The rear body of our submersible has a plastic skin, 6 mm thick, and it needs a rib at three stations to hold its shape and its seams. That makes 6 ribs a year.

Take the boat's centreline and the top of the two side longerons as datum.
- Longerons: 80 mm square steel tubes, outer faces 944 mm out, corners rounded to 10 mm. The rib stands on them.
- Skin's inside: upright at 944 mm, level at 844 mm up, joined by corners of 774 mm radius.
- Two skins can meet over a rib with a 2 mm gap. M6 screws sit 20 mm to each side of the gap: at 10, 35 and 60 degrees round each corner, and one on the centreline.
- Foam begins 16 mm inside the skin.

The skin floods freely, so expect wave slap and handling, not depth pressure.

Only 16 mm lies between skin and foam, which rules out tube. A flat strip of S355, 6 mm thick, rolled to the skin's inside does the job and leaves 10 mm for screw tips.

The strip is 80 mm wide. Each row of screws, 20 mm off the seam, then has another 20 mm of steel to the edge.

It is laser-cut flat, rolled at both corners to 774 mm outside radius and tapped M6 in 14 places. Six millimetres gives each thread one diameter of engagement, so no nuts are needed behind a skin that is closed from outside.

Its outer face lies flush with the longerons' outer faces. Each foot therefore lands on a rounded tube corner, and the legs run 0.8 mm below the tube's top to meet it for welding.

The model, in FreeCAD:

```python
"""Hoop. x runs to port from the boat's centreline, y aft from the middle of the strip, z up from the soles of the skids, 1690 mm below the top of the longerons."""

import math
import FreeCAD as App
import Part
from FreeCAD import Vector

SIDES = (-1, 1)  # starboard, port
TUBE = 80
TUBE_WALL = 8
TUBE_CORNER = 2
SIDE_Y, SKIN = 950, 6  # outer face of the after body, and the fairing's wall
TOP_Z = 1650
SCREW_EDGE = 20
VAULT_R = 780
VAULT_TOP = 2540


def polar(r, angle):
    return r * math.cos(math.radians(angle)), r * math.sin(math.radians(angle))


def leg(hypotenuse, side):
    return math.sqrt(hypotenuse**2 - side**2)


def bore(shape, spots, d, depth):
    return shape.cut([Part.makeCylinder(d / 2, depth, mouth, -way) for mouth, way in spots])


HOOP_FOOT = TOP_Z + TUBE / 2 - TUBE_WALL - TUBE_CORNER + leg(TUBE_WALL + TUBE_CORNER, TUBE_WALL + TUBE_CORNER - SKIN)  # on the corner of a longeron


def vault(inset):
    """Solid arch, that far inside the outer face of the after body, centred on y."""
    y0, z0, r = SIDE_Y - VAULT_R, VAULT_TOP - VAULT_R, VAULT_R - inset
    dx, dz = polar(r, 45)

    def at(x, z):
        return Vector(x, -TUBE / 2, z)

    edges = [
        Part.LineSegment(at(y0 + r, HOOP_FOOT), at(y0 + r, z0)).toShape(),
        Part.Arc(at(y0 + r, z0), at(y0 + dx, z0 + dz), at(y0, z0 + r)).toShape(),
        Part.LineSegment(at(y0, z0 + r), at(-y0, z0 + r)).toShape(),
        Part.Arc(at(-y0, z0 + r), at(-y0 - dx, z0 + dz), at(-y0 - r, z0)).toShape(),
        Part.LineSegment(at(-y0 - r, z0), at(-y0 - r, HOOP_FOOT)).toShape(),
        Part.LineSegment(at(-y0 - r, HOOP_FOOT), at(y0 + r, HOOP_FOOT)).toShape(),
    ]
    return Part.Face(Part.Wire(edges)).extrude(Vector(0, TUBE, 0))


def hoop_spots(y, inset=0):
    """Screws round a hoop, each with its place and the way its head looks."""
    y0, z0, r = SIDE_Y - VAULT_R, VAULT_TOP - VAULT_R, VAULT_R - inset
    spots = [(Vector(0, y, VAULT_TOP - inset), Vector(0, 0, 1))]
    for s in SIDES:
        for a in (10, 35, 60):
            dx, dz = polar(1, a)
            way = Vector(s * dx, 0, dz)
            spots.append((Vector(s * y0, y, z0) + way * r, way))
    return spots


part = vault(SKIN).cut(vault(2 * SKIN))
part = bore(part, [(p + way, way) for s in SIDES for p, way in hoop_spots(s * SCREW_EDGE, SKIN)], 6, 2 * SKIN)

result = part
Part.show(result)
```
